On a robot that follows the side of a pallet, a horizontal guide wheel hangs below an arm. The pin is its upright axle and also sets its height. Heights are above the floor.

- The arm has a 22.5 mm vertical hole that bears from 281 to 306 mm. Two M6 screws press sideways on the pin there.
- The wheel's middle must be settable anywhere from 65 to 240 mm, with the pin filling the whole hole each time.
- Wheel hub: 50 mm long, centred on the wheel, with two 20 × 47 × 14 mm ball bearings flush with its ends.
- Worst load: 800 N sideways at the wheel's middle, when the robot drives it against an obstacle.
- Damp floors possible; 300 a year.

With the wheel at its lowest, the load acts 217 mm below the arm: 800 × 0.217 = 173 N m. A 22 mm bar sees 166 MPa, which C45 carries with about a factor of two. It is turned from bar and zinc-plated.

The low setting also fixes the length. At 280 mm, the top still stands about 8 mm above the clamping hole. The clamped part is plain, so the height is continuous.

The lower end is reduced to 19.99 mm, measured over the zinc, so that the bearings slide on. Two circlip grooves hold the 50 mm hub with at most 0.3 mm of play, and a short taper leads up to the full diameter.

The part in CadQuery (millimetres):

```python
"""Feeler pin, upright as in use. z = 0 is the lower end of the wheel's hub, not the floor."""

import cadquery as cq

BEARINGS = {6002: (15, 32, 9), 6004: (20, 42, 12), 6201: (12, 32, 10), 6204: (20, 47, 14), 6206: (30, 62, 16)}  # ISO 15: bore, outside, width
CIRCLIPS = {6201: (11.5, 1), 6204: (19, 1.2)}  # DIN 471 for these bearings' shafts: groove, thickness
SLIP = 0.012  # a journal is so much smaller than its bearing's bore: ISO 286 g6
FRONT_W = 50
FEELER_BOSS = FRONT_W
FEELER_PIN_D = 22
FEELER_PIN_L = 280


def profile(*points):
    """Half the section of a turned piece, as (diameter, z)."""
    return cq.Workplane("XZ").polyline([(d / 2, z) for d, z in points]).close()


def journal(size):
    return BEARINGS[size][0] - SLIP


def groove(z, way=1, size=6204):
    """Profile points of a DIN 471 groove that starts at z."""
    floor, t = CIRCLIPS[size]
    end = z + way * (t + 0.1)
    return [(journal(size), z), (floor, z), (floor, end), (journal(size), end)][::way]


pin = (
    profile((0, -5), (journal(6204), -5), *groove(0, -1), *groove(FEELER_BOSS + 0.1), (journal(6204), FEELER_BOSS + 5), (FEELER_PIN_D, FEELER_BOSS + 7),
            (FEELER_PIN_D, FEELER_PIN_L - 5), (0, FEELER_PIN_L - 5))
    .revolve(360, (0, 0, 0), (0, 1, 0))
    .faces("<Z").edges().chamfer(1)
    .faces(">Z").edges().chamfer(2)
)

result = pin
```
